A track's front wheel is a pair of discs with the track's lugs running between them. You are designing the disc, 400 a year; inner and outer are to be the same piece.

Heights z count outwards along the axis from a plane 20 mm off the track's centre plane. The lugs' flanks are at z = -4 and the belt's edge at z = 20. The belt runs on a radius of 58. The disc mounts on an aluminium hub: a 33 mm boss up to z = 20.8, a flange face at z = 18.4, and three M4 threads on a 48 circle. On the outside, a 58 mm cap or three screw heads need a flat seat at z = 21.

A knock on the track puts 500 N on each disc, radially. It turns at up to 300 rpm, wet and gritty, from 0 to 40 °C. The wheel should also keep the track centred.

I mould it in PA6, which is tough, wears well against rubber and grit, and doesn't rust. The round form opens along its axis in a simple tool, with bore and holes moulded in, and 400 a year justify one.

The rim spans z = -2 to 20. It carries the belt out to its edge, and leaves each side of the lugs 2 mm, so the wheel guides the track. Its inner edge is bevelled from 58 to 57 mm radius to lead the lugs in. From the parting line at z = 2 the tread has 1° of draft, which costs only 0.3 mm of radius.

The web and centre are 2.6 mm thick and the rim about 2 to 4. Where web and rim meet, the section is thickest, at 4.8 mm even with the groove beneath. That ring cools last and sets the moulding time; a slight sink in the tread does no harm under a rubber belt. The web lies 5 mm below the rim's face and steps up to the centre plate, which fills the 2.6 mm between hub flange and cap. A 33.2 mm bore centres it on the boss; the three holes are 4.5 mm.

The part in build123d (millimetres):

```python
"""Idler disc."""

import math
from build123d import *

CLEAR = {3: 3.4, 4: 4.5, 5: 5.5, 6: 6.6, 12: 12.5}  # clearance holes
IDLER_R = 58
DISC_WIDE = 18
DISC_WALL = 2.6
PARTING = 2
HUB_R, HUB_TOP = 31, 21
HUB_CUP_D = 33
HUB_FACE = HUB_TOP - DISC_WALL
DISC_BORE = HUB_CUP_D + 0.2
CAP_SCREW_R = 24


def outline(points, rounds=()):
    """A polygon; rounds gives corners by their numbers, with their radii."""
    with BuildSketch() as shape:
        with BuildLine():
            Polyline(*points, close=True)
        make_face()
        for corner, radius in dict(rounds).items():
            fillet(shape.vertices().sort_by_distance((*points[corner], 0))[0], radius)
    return shape.sketch


def half_section(points, rounds=()):
    """The (radius, height) outline of a round piece, ready to revolve about Z."""
    return Plane.XZ * outline(points, rounds)


holes = True
r = IDLER_R
rim = 4
edge = 1.5
proud = 2
dish = 5
holes = holes

low, top = -proud, DISC_WIDE + proud
web, draft = top - dish, math.tan(math.radians(1))
wall, foot = DISC_WALL, HUB_R + 2
outside = [(0, HUB_TOP), (HUB_R, HUB_TOP), (foot, web), (r - rim - 1.5, web), (r - rim, top), (r - (top - PARTING) * draft, top), (r, PARTING), (r - 1, low)]
under_rim = [(r - wall - 0.5, top - wall), (r - rim + 1.8, top - wall), (r - rim + 0.3, web - wall)] if rim > 3 * wall else [(r - wall - 0.5, web - 1), (r - wall - 1.7, web - 1), (r - rim - 1.5, web - wall)]
inside = [(r - wall - 0.2, low), *under_rim, (foot - 2.2, web - wall), (HUB_R - 1.6, HUB_FACE), (0, HUB_FACE)]
with BuildPart() as disc:
    add(half_section([*outside, *inside], {1: 1.5, 2: 1.5, 3: 1.5, 4: 1, 5: edge, 9: 0.7, 10: 0.7, 11: 1.5, 12: 1.5, 13: 1}))
    revolve(axis=Axis.Z)
    if holes:
        with Locations((0, 0, HUB_TOP)):
            Hole(DISC_BORE / 2)
            with PolarLocations(CAP_SCREW_R, 3):
                Hole(CLEAR[4] / 2)

result = disc.part
```
